- A rover's arm stands on a low front step. This part is the step's gold sun-reflecting skin.
- Datum: centreline and outer face of the front wall; y runs rearward, in mm.
- Step plate: 500 wide, from y = 2 to y = 150.5, where a riser begins. Its flush screws may be covered.
- Front wall: its top edge lies 3 below the step's surface. It is a door that drops downward, and its own skin ends 5.3 below the surface.
- Arm base: round flange, 84 across, at y = 80 on the centreline.
- Cable socket: round flange, 26 across, at y = 122 and 100 to the left.
- The open joint between plate and wall should be hidden from sun and dust.
- Made for two rovers a year.

The joint at the front edge decides the shape: a flat film would leave it open. I fold the film down over the edge to 5 mm below the step's surface. It laps the wall's top by 2 mm and stops 0.3 mm above the wall's own skin, so the door can drop away while this film stays. Only the wall's own skin, which covers the door's screws, is peeled first.

The film is 0.2 mm metallised PET. It is laser-cut flat and folded warm over a form, with a 2 mm inner radius. The plate's square front edge, 2 mm behind the wall's face, allows no more: the bend begins right at that edge and just clears it. With a 3 mm radius the edge would lie 3.16 mm from the bend's centre and so press 0.16 mm into the film.

The holes are 85 mm round the arm's base and 27 mm round the socket, each 1 mm larger than its flange. Both can then be removed while the film stays. It covers the plate's flush screws, which are rarely needed, and is held by double-sided tape.

The part in OpenSCAD (millimetres):

```openscad
// Step foil. It is drawn in the rover's place: the front wall's outer face is y = -322, the step's surface z = 285, and left is +x.

$fn = 180;
eps = 0.1;

HALF_W = 250;
FRONT_Y = -322;
RISER_Y = -171;
STEP_Z = 285;
FOIL_T = 0.2;
BEND_R = 2;  // at most the 2 by which the plate's square edge stands behind the wall's face
FOIL_SEAM_Z = STEP_Z - 5;
ARM_Y = -242;
PEDESTAL_BOLTS = 74;
ARM_PLUG = [100, -200];

// Points of the bend's quarter arc, from the step's surface to the front wall.
function bend(r) = [
    for (i = [0 : $fn / 4])
        let (a = 90 + 360 * i / $fn)
        [FRONT_Y + BEND_R + r * cos(a), STEP_Z - BEND_R + r * sin(a)]
];

// The section of the bent foil, with y to the right and z up.
module strip_section() {
    outer = bend(BEND_R + FOIL_T);
    inner = bend(BEND_R);
    polygon(concat(
        [[RISER_Y - 0.5, STEP_Z + FOIL_T]],
        outer,
        [[FRONT_Y - FOIL_T, FOIL_SEAM_Z], [FRONT_Y, FOIL_SEAM_Z]],
        [for (i = [len(inner) - 1 : -1 : 0]) inner[i]],
        [[RISER_Y - 0.5, STEP_Z]]
    ));
}

// A hole up through the foil on the step.
module hole(at, d) {
    translate([at[0], at[1], STEP_Z - eps])
        cylinder(d = d, h = 1 + eps);
}

difference() {
    rotate([90, 0, 90])
        linear_extrude(height = 2 * HALF_W, center = true)
            strip_section();
    hole([0, ARM_Y], PEDESTAL_BOLTS + 11);
    hole(ARM_PLUG, 27);
}
```
